A drone's centre frame has a 3 mm lower plate and a 2 mm upper plate whose facing sides must stay 50 mm apart, and this part holds them at the middle of each side, where both plates have a 3.4 mm hole 64 mm from the frame's centre for an M3 x 10 screw. Clamps at the frame's corners take the arm loads, so the part sees little more than the pull of its own screws and some vibration, in a dry space where a radius of 10 mm round its axis is free. The maker needs 600 a year.

The part has to set one distance and hold a screw at each end, so it is a plain round pillar, 6 mm across and 50 mm long. I turn it from aluminium 6061-T6 bar, tumble it and anodise it.

Each end has an M3 thread 9 mm deep. The screw enters 7 mm through the lower plate and 8 mm through the upper one, so neither bottoms. The core hole runs 1.5 mm deeper to give the tap room.

At 6 mm, the wall round the thread is 1.5 mm, and the end still covers the 3.4 mm hole in the plate with a bearing ring 1 mm wide. The outer edges are broken by 0.3 mm. Both ends are alike, so it cannot be fitted upside down.

The part in CadQuery (millimetres):

```python
"""Frame spacer."""

import cadquery as cq

PITCH = {2.5: 0.45, 3: 0.5, 4: 0.7, 6: 0.75}
FRAME_GAP = 50
SPACER_D, SPACER_TAP = 6, 9


def blind(d, depth):
    return cq.Workplane("XY").circle(d / 2).extrude(-depth)


def tapped(d, depth):
    """A blind thread, drilled three pitches deeper."""
    return blind(d, depth).union(blind(d - PITCH[d], depth + 3 * PITCH[d]))


length = FRAME_GAP
thread = tapped(3, SPACER_TAP)

rod = (
    cq.Workplane("XY")
    .circle(SPACER_D / 2)
    .extrude(length)
    .faces("<Z or >Z")
    .edges()
    .chamfer(0.3)
    .cut(thread.translate((0, 0, length)))
    .cut(thread.rotate((0, 0, 0), (1, 0, 0), 180))
)

result = rod
```
